This is the insulating body of a 1,500 V solar connector, at most 21 mm across; depths run from its plug face. The mating half needs a smooth 9.7 mm mouth 5 mm deep, an 8.1 mm bore to 23 mm, and two opposite openings of 6.4 x 2 mm, centres 13.6 mm apart, whose hooks spring 0.8 mm outward behind a face 6.4 mm deep and are released from the sides. A 4.0 mm pin contact enters from the rear. Its four spring lances, 5.2 mm across, end at 29.5 mm and must hold 50 N; its 4.6 mm bead, centred at 38.3 mm, must stop it. At the rear sit an 18.8 mm M16 x 1.5 nut, tightened to 3.5 N m against a shoulder, a rubber seal with a ring tongue (1.3 mm thick, 2 mm long, 11.4 mm mean diameter), and a collet ring (12.5 to 14 mm) with eight keyways, 1.8 mm wide and 0.8 mm deep. It lives outdoors; 5 million a year.

Outdoor insulation that also carries a thread calls for flame-retardant, glass-filled polyamide, injection moulded. The hooks need room out to 8.6 mm from the axis, and a roof about 0.8 mm thick at its middle makes the body 18.8 mm across. Solid, that barrel would be over 5 mm thick round the bore. So a closed sleeve 12 mm across surrounds the contact, and pockets and channels core out the rest.

Pockets and latch windows all open sideways, so two mould halves form them without slides, and none breaks into the bore. End cores shape the sealing faces free of parting lines.

A 4.2 mm neck traps the contact. Its square front shoulder, at 29.9 mm, faces the lances, and a 30 degree funnel behind it guides the pin in and stops the bead. The end face has a 1.0 mm groove that squeezes the tongue by 23%, and eight lugs 1.6 mm wide that keep the collet from turning.

The part in CadQuery (millimetres):

```python
"""Housing."""

import cadquery as cq
from math import radians, tan

DRAFT, CORE_DRAFT = 1.5, 0.5
BODY_R, SLEEVE_R = 18.8 / 2, 12 / 2
MOUTH_R, MOUTH_DEPTH = 9.7 / 2, 5
BORE_R, BORE_DEPTH = 8.1 / 2, 23
SLOT_W, SLOT_H, SLOT_FLOOR = 6.4, 2, 5.8
WINDOW_X, WINDOW_L, WINDOW_LOW, WINDOW_H, WINDOW_R = 6.3, 5.2, 5.4, 3.2, 0.9
CATCH_R = 0.1  # leaves the mate's hook a catch 0.8 high
WAIST_FROM, WAIST_TO, WAIST_R = 12, 37, 8.25
SLEEVE_L, HUB_X, HUB_R, SHOULDER_X, WEB = 35.2, 36.8, 7.4, 43.5, 2.8
CHANNEL_W, CHANNEL_L = 4.2, 36.4
POCKET_X, POCKET_L, POCKET_PITCH, POCKET_LIP, POCKET_R = 13, 4, 5.9, 1, 1.2
POCKET_LOWS = (4.3, 4.3, 4.3, 4.7)
RIM_R, WINDOW_RIM_R = 0.4, 0.35  # blunt the lips over pockets and windows, so that they fill
COLLAR_X, PAD_R, PAD_DEPTH = 39.4, 1.8, 0.25
FRONT_POCKET, COLLAR_POCKET = (3.2, 3.4, 4.2, 4.3), (COLLAR_X, 3.3, 2.3, 2.4)  # middle, width, lower edge, floor
DIMPLE_AT, DIMPLE_R = (-0.9, -9, -3.7), 1.6
THREAD_R, PITCH, THREAD_DEPTH, RUN_OUT = 16 / 2, 1.5, 0.85, 0.2
THREAD_TURNS, THREAD_PLAY = 6.5, 0.1  # play a side, off the housing's thread
CREST_R, HOUSING_L = THREAD_R - THREAD_PLAY, SHOULDER_X + THREAD_TURNS * PITCH
LANCE_ROOM_R, NECK_R, FUNNEL_L, CHAMBER_R = 2.7, 4.2 / 2, 3.7, 4.25
SEAT_R, SEAT_W, SEAT_DEPTH = 5.7, 1, 3  # ring groove for the seal's tongue
KEY_W, KEY_H = 1.6, 0.7  # lugs that keep the collet from turning
NUT_TURNS = 3
NUT_X = SHOULDER_X + NUT_TURNS * PITCH
RING_R = 7
RING_BORE_R = 6.25
FINGERS = 8
BEAD_X = 24.6
CLIP_X = 11.4
CLIP_T = 0.15
LANCE_X = 0.6
LANCE_R, LANCE_ARC = 13, 17  # long and low, so that they take no set
LANCE_L = (LANCE_R + CLIP_T / 2) * radians(LANCE_ARC)
SEATED_X = 13.7  # setback of the pin's mouth in the PV male face
END_PLAY = 0.3  # lets the lances click at every tolerance
NECK_FROM, NECK_TO = SEATED_X + CLIP_X + LANCE_X + LANCE_L + END_PLAY, SEATED_X + BEAD_X - 0.7


def lean(length):
    return length * tan(radians(CORE_DRAFT))


def waist_r(x):
    half = (WAIST_TO - WAIST_FROM) / 2
    return WAIST_R + (BODY_R - WAIST_R) * ((x - WAIST_FROM - half) / half) ** 2


def turned(*points):
    """A solid of revolution about X through (x, radius) points."""
    return cq.Workplane("XY").polyline(points).close().revolve(360, (0, 0, 0), (1, 0, 0))


def drafted(sketches, depth, angle=DRAFT, tip=0):
    """Sketches sunk into the +Y flank, narrowing by the draft angle; tip rounds their far ends."""
    prisms = cq.Workplane("XZ", origin=(0, BODY_R, 0)).placeSketch(*sketches).extrude(depth, taper=angle)
    return prisms.faces("<Y").edges().fillet(tip) if tip else prisms


def quartered(tool):
    """A tool repeated above and below, on both flanks."""
    return tool.mirror("XY", union=True).mirror("XZ", union=True)


def rim_edges(body):
    """The edges round all openings within a face."""
    return [edge for face in body.faces().vals() for rim in face.innerWires() for edge in rim.Edges()]


def front_core():
    """Sealing mouth, bore for the mate's nose, room for the lances, retaining neck, and the two latch slots."""
    slots = (
        cq.Workplane("YZ")
        .rarray(1, 2 * SLOT_FLOOR + SLOT_H, 1, 2)
        .rect(SLOT_W, SLOT_H)
        .extrude(WINDOW_X + WINDOW_R, taper=CORE_DRAFT)
    )
    return turned((0, 0), (0, MOUTH_R + 0.2), (0.4, MOUTH_R + lean(MOUTH_DEPTH)), (MOUTH_DEPTH, MOUTH_R),
                  (MOUTH_DEPTH, BORE_R + lean(BORE_DEPTH - MOUTH_DEPTH)), (BORE_DEPTH, BORE_R),
                  (BORE_DEPTH, LANCE_ROOM_R + 0.1), (NECK_FROM, LANCE_ROOM_R),
                  (NECK_FROM, NECK_R), (NECK_TO, NECK_R), (NECK_TO, 0)).union(slots)


def window_cores():
    """The cross windows in which the mate's hooks catch, and through which a tool reaches them."""
    window = (
        cq.Sketch()
        .push([(WINDOW_X + WINDOW_L / 2, WINDOW_LOW + WINDOW_H / 2)])
        .rect(WINDOW_L, WINDOW_H)
        .reset()
        .vertices("not (<X and >Y)")
        .fillet(WINDOW_R)
        .reset()
        .vertices("<X and >Y")
        .fillet(CATCH_R + lean(BODY_R))
        .reset()
    )
    return quartered(drafted([window], BODY_R, CORE_DRAFT))


def rear_core():
    """Funnel, crimp chamber, and the ring groove for the seal."""
    floor, mouth, narrow = HOUSING_L - SEAT_DEPTH, SEAT_W / 2 + lean(SEAT_DEPTH), SEAT_W / 2 - lean(SEAT_DEPTH)
    chamber = turned((NECK_TO, 0), (NECK_TO, NECK_R), (NECK_TO + FUNNEL_L, CHAMBER_R),
                     (HOUSING_L, CHAMBER_R + 0.1), (HOUSING_L, 0))
    seat = turned((floor, SEAT_R - narrow), (floor, SEAT_R + narrow),
                  (HOUSING_L, SEAT_R + mouth), (HOUSING_L, SEAT_R - mouth))
    return chamber.union(seat)


def gland_thread():
    # M16 x 1.5, with its play taken off every turn. The three turns next to the shoulder are drawn as a helix, the rest plain
    outer, depth = CREST_R + 0.05, THREAD_DEPTH + 0.05
    wide = (7 / 8 * PITCH + 0.06) / 2
    narrow = wide - depth / tan(radians(60))
    groove = (
        cq.Workplane("XZ")
        .polyline([(outer, -wide), (outer, wide), (outer - depth, narrow), (outer - depth, -narrow)])
        .close()
        .sweep(cq.Wire.makeHelix(PITCH, PITCH, CREST_R), isFrenet=True)
        .val()
    )
    grooves = cq.Workplane("XY").newObject([
        groove.moved(cq.Location((SHOULDER_X + RUN_OUT + i * PITCH, 0, 0), (0, 1, 0), 90))
        for i in range(NUT_TURNS + 1)
    ])
    return (
        turned((SHOULDER_X, 0), (SHOULDER_X, CREST_R), (NUT_X, CREST_R), (NUT_X, 0))
        .cut(grooves)
        .union(turned((NUT_X, 0), (NUT_X, CREST_R), (HOUSING_L - 0.4, CREST_R),
                      (HOUSING_L, CREST_R - 0.7), (HOUSING_L, 0)))
    )


pockets = []
for i, low in enumerate(POCKET_LOWS):
    a = POCKET_X + i * POCKET_PITCH
    b = a + POCKET_L
    pockets.append(
        cq.Sketch()
        .polygon([(a, low), (b, low), (b, waist_r(b) - POCKET_LIP), (a, waist_r(a) - POCKET_LIP), (a, low)])
        .vertices("not <Y")
        .fillet(0.5)
        .reset()
        .vertices("<Y")
        .fillet(POCKET_R)
        .reset()
    )
key_l = RING_R - RING_BORE_R - 0.05
keys = (
    cq.Workplane("YZ", origin=(HOUSING_L, 0, 0))
    .polarArray(RING_BORE_R + key_l / 2, 180 / FINGERS, 360, FINGERS)
    .rect(key_l, KEY_W)
    .extrude(KEY_H, taper=DRAFT)
)
channel = cq.Sketch().rect(2 * CHANNEL_L, CHANNEL_W)

# Waisted barrel
housing = (
    cq.Workplane("XY")
    .lineTo(0, BODY_R - 0.3)
    .tangentArcPoint((0.3, 0.3))
    .lineTo(WAIST_FROM, BODY_R)
    .threePointArc(((WAIST_FROM + WAIST_TO) / 2, WAIST_R), (WAIST_TO, BODY_R))
    .lineTo(SHOULDER_X - 0.3, BODY_R)
    .tangentArcPoint((0.3, -0.3))
    .lineTo(SHOULDER_X, 0)
    .close()
    .revolve(360, (0, 0, 0), (1, 0, 0))
)
# Grip pockets
housing = housing.cut(quartered(drafted(pockets, BODY_R - WEB / 2)))
for x, width, low, floor in (FRONT_POCKET, COLLAR_POCKET):
    pocket = (
        cq.Sketch()
        .push([(x, low + BODY_R / 2)])
        .rect(width, BODY_R)
        .reset()
        .vertices()
        .fillet(POCKET_R)
        .reset()
    )
    housing = housing.cut(quartered(drafted([pocket], BODY_R - floor, tip=0.4)))
housing = housing.newObject(rim_edges(housing)).fillet(RIM_R)
# Side channels, round marking pads and the dimple on the rim
pad = cq.Solid.makeCone(PAD_R + 0.1, PAD_R, 2 * PAD_DEPTH,
                        cq.Vector(COLLAR_X, BODY_R + PAD_DEPTH, 0), cq.Vector(0, -1, 0))
dimple = cq.Workplane("XY").sphere(DIMPLE_R).rotate((0, 0, 0), (0, 0, 1), 180).translate(DIMPLE_AT)
housing = (
    housing
    .cut(drafted([channel], BODY_R - WEB / 2).mirror("XZ", union=True))
    .cut(cq.Workplane(obj=pad).mirror("XZ", union=True))
    .cut(dimple)
)
# Unbroken sleeve round the live parts
housing = housing.union(turned((0, 0), (0, SLEEVE_R), (SLEEVE_L, SLEEVE_R), (HUB_X, HUB_R),
                               (SHOULDER_X, HUB_R), (SHOULDER_X, 0)))
# Latch windows
housing = housing.cut(window_cores())
window_rims = [edge for edge in rim_edges(housing) if WINDOW_X <= edge.Center().x <= WINDOW_X + WINDOW_L]
housing = housing.newObject(window_rims).fillet(WINDOW_RIM_R)
# Gland thread with the collet's lugs on its end, and the rooms inside
housing = housing.union(gland_thread()).union(keys)
housing = housing.cut(front_core()).cut(rear_core())

result = housing
```
